Wanted: the moving hinge half for a drone's fold-down cargo door. The door is a 1.5 mm plastic skin, about 0.3 kg, with its centre of mass 190 mm from the hinge axis.

The axis is the datum, with the door shut; x runs along it from the middle, and "out" lies away from the aircraft, rising at 16 degrees.

- Fixed eyes occupy x = 25 to 35 and 60 to 70 on each side, with a radius of 4.5 mm. An M3 bolt passes through each pair.
- The door's outer skin lies about 4 mm above the axis line (surface file supplied). Its 3.2 mm screw holes are at x = ±48, 23.3 mm out.
- Opened by 84 degrees, the door must come to rest on a ledge 4.5 mm from the axis, which reaches from 5 to 16 mm out and is 140 mm long.

It works close to the ground, in dirt and rain. Twenty a year will do.

The leaf joins a curved skin to two pivots and also carries the door's stop. Its upper face copies the skin, with 0.05 mm of clearance, so I print it in PA12 and drill the running bores to 3.1 mm.

The body is 140 mm long, the full length of the ledge, and reaches from 9 to 32 mm out. Its inner edge stays 4.5 mm clear of the fixed eyes. Two knuckles, 24.4 mm wide, fill the 25 mm gaps with 0.3 mm at each side. Their 4.2 mm radius leaves 2.65 mm of wall round the bore.

The underside is flat, 4.5 mm below the axis line, so it lands on the ledge along its whole length. The open door's moment is 0.3 × 9.81 × 0.19 = 0.56 N m. At a lever of 12.5 mm that presses with 45 N, little for this area.

At the screws the body is about 8 mm thick. The 2.3 mm pilot holes run right through it. A 9.5 mm tapping screw reaches 8 mm into them, and bites with about 5.5 mm of full thread behind its point.

The model, in build123d:

```python
"""Hatch leaf, drawn in the aircraft's coordinates with the hatch (the door) shut. Z is up, and the hinge's axis runs along x through y = -145, z = 90; the door opens towards -y.
The tub is the aircraft's lower shell, whose near half (-y) gives the door its shape."""

import math
from functools import cache
from build123d import *

TAPPING_PILOT = 2.3
WALL = 1.5  # of the formed shells
PIVOT_BORE = 3.1
TUB_ROWS = [(512, -326, 419, 195, 141, 182), (465, -324, 412, 195, 140, 181), (410, -318, 400, 195, 138, 178), (345, -306, 378, 195, 138, 179),
            (290, -295, 355, 195, 143, 190), (240, -281, 329, 195, 155, 207), (190, -261, 297, 194, 161, 216), (148, -238, 260, 190, 157, 217),
            (118, -213, 228, 180, 143, 203), (100, -190, 203, 160, 108, 152), (82, -163, 177, 132, 54, 76), (63, -128, 145, 100, -6, -6)]  # z, nose, tail, shoulder x and y, crown y
HATCH_GAP = 3
HATCH_BULGE = 20
HINGE_AXIS, HINGE_W, HINGE_KNUCKLE, HINGE_FORK, HINGE_SCREW_X = (-145, 90), 140, 4.5, (25, 35, 60), 48
HINGE_SLOPE = 16
HINGE_SCREW_YS = (-122, -166)
UP = (0, 0, 1)
AFT = (1, 0, 0)
SIDES = (1, -1)


def rod(start, way, d, length):
    return Solid.make_cylinder(d / 2, length, Plane(start, z_dir=way))


def curve(points):
    return Edge.make_spline([Vector(p) for p in points], parameters=list(range(len(points))))


def skin(rows):
    """A smooth face, lofted through rows of points."""
    return Shell.make_loft([Wire([curve(row)]) for row in rows]).face()


def parallel(face, lift, us=(0, 1), vs=(0, 1), steps=(44, 36)):
    """The face moved along its normals; lift is a distance, or gives one for each point."""
    def moved(u, v):
        point = face.position_at(u, v)
        return point + face.normal_at(u, v) * (lift(point) if callable(lift) else lift)
    share = lambda span, k, count: span[0] + (span[1] - span[0]) * k / count
    return skin([[moved(share(us, i, steps[0]), share(vs, k, steps[1])) for i in range(steps[0] + 1)] for k in range(steps[1] + 1)])


def meets(face, start, way):
    """Where a line from outside first meets the face, and the outward normal there."""
    point, normal = min(face.find_intersection_points(Axis(start, way)), key=lambda hit: hit[0].dot(Vector(way)))
    return point, normal * -math.copysign(1, normal.dot(Vector(way)))


def ease(value, start, end):
    t = min(max((value - start) / (end - start), 0), 1)
    return t * t * (3 - 2 * t)


def tub_row(z, nose, tail, xs, ys, crown):
    """One level of the near half, from the keel at the nose to the keel at the tail."""
    front = [(nose + (-xs - nose) * along, deep) for along, deep in ((0, 0), (0.2, 0.25), (0.58, 0.64))]
    rear = [(xs + (tail - xs) * along, deep) for along, deep in ((0.42, 0.62), (0.86, 0.25), (1, 0))]
    middle = [(xs * f, -(crown - (crown - ys) * abs(f) ** 2.3), z) for f in (-1, -0.68, -0.34, 0, 0.34, 0.68, 1)]
    ends = [[(x, 6 - (ys + 6) * deep, z) for x, deep in end] for end in (front, rear)]
    return ends[0] + middle + ends[1]


def outward(face):
    return -math.copysign(1, face.normal_at().Y)


@cache
def tub_face(lift=0):
    """The near half's outer face, or one that runs parallel to it, lift further out."""
    if lift:
        return parallel(tub_face(), lift * outward(tub_face()))
    columns = [curve(column) for column in zip(*[tub_row(*row) for row in TUB_ROWS])]
    return skin([[column.position_at(k / 30) for column in columns] for k in range(31)])


@cache
def hatch_face(lift=0):
    """The shut hatch's inner face: the tub's, a gasket further out, and swollen in front of the parcel."""
    if lift:
        return parallel(hatch_face(), lift * outward(hatch_face()), steps=(30, 36))
    swell = lambda p: HATCH_GAP + HATCH_BULGE * ease(abs(p.X), 200, 70) * ease(p.Z, 400, 220) * ease(p.Z, 112, 175)
    return parallel(tub_face(), lambda p: outward(tub_face()) * swell(p), us=(0.13, 0.87), vs=(0.01, 0.93), steps=(30, 36))


@cache
def on_tongue(x):
    return meets(hatch_face(), (x, HINGE_SCREW_YS[1], 0), UP)


def hinge_point(along, out, turn=0):
    """y and z of a point: along is the brief's "out" from the hinge's axis, and out is square to that, down from the shut door."""
    point = Vector(-along, -out).rotate(Axis.Z, turn - HINGE_SLOPE)
    return HINGE_AXIS[0] + point.X, HINGE_AXIS[1] + point.Y


k = HINGE_KNUCKLE
with BuildPart() as leaf:
    with BuildSketch(Plane.YZ):
        Polygon(hinge_point(9, k), hinge_point(32, k), hinge_point(32, -14), hinge_point(9, -14), align=None)
    extrude(amount=HINGE_W / 2, both=True)
    add(Solid.extrude(hatch_face(WALL + 0.05), (0, 100, 300)), mode=Mode.SUBTRACT)
    for s in SIDES:
        with BuildSketch(Plane.YZ.offset(s * sum(HINGE_FORK[1:]) / 2)):
            with Locations(HINGE_AXIS):
                Circle(k - 0.3)
            Polygon(hinge_point(0, k - 1), hinge_point(6, k), hinge_point(12, k), hinge_point(12, -1), hinge_point(0, -2), align=None)
        extrude(amount=(HINGE_FORK[2] - HINGE_FORK[1]) / 2 - 0.3, both=True)
    add(rod((-HINGE_W, *HINGE_AXIS), AFT, PIVOT_BORE, 2 * HINGE_W), mode=Mode.SUBTRACT)
    add([rod(point, normal, TAPPING_PILOT, 14) for point, normal in (on_tongue(s * HINGE_SCREW_X) for s in SIDES)], mode=Mode.SUBTRACT)

result = leaf.part
```
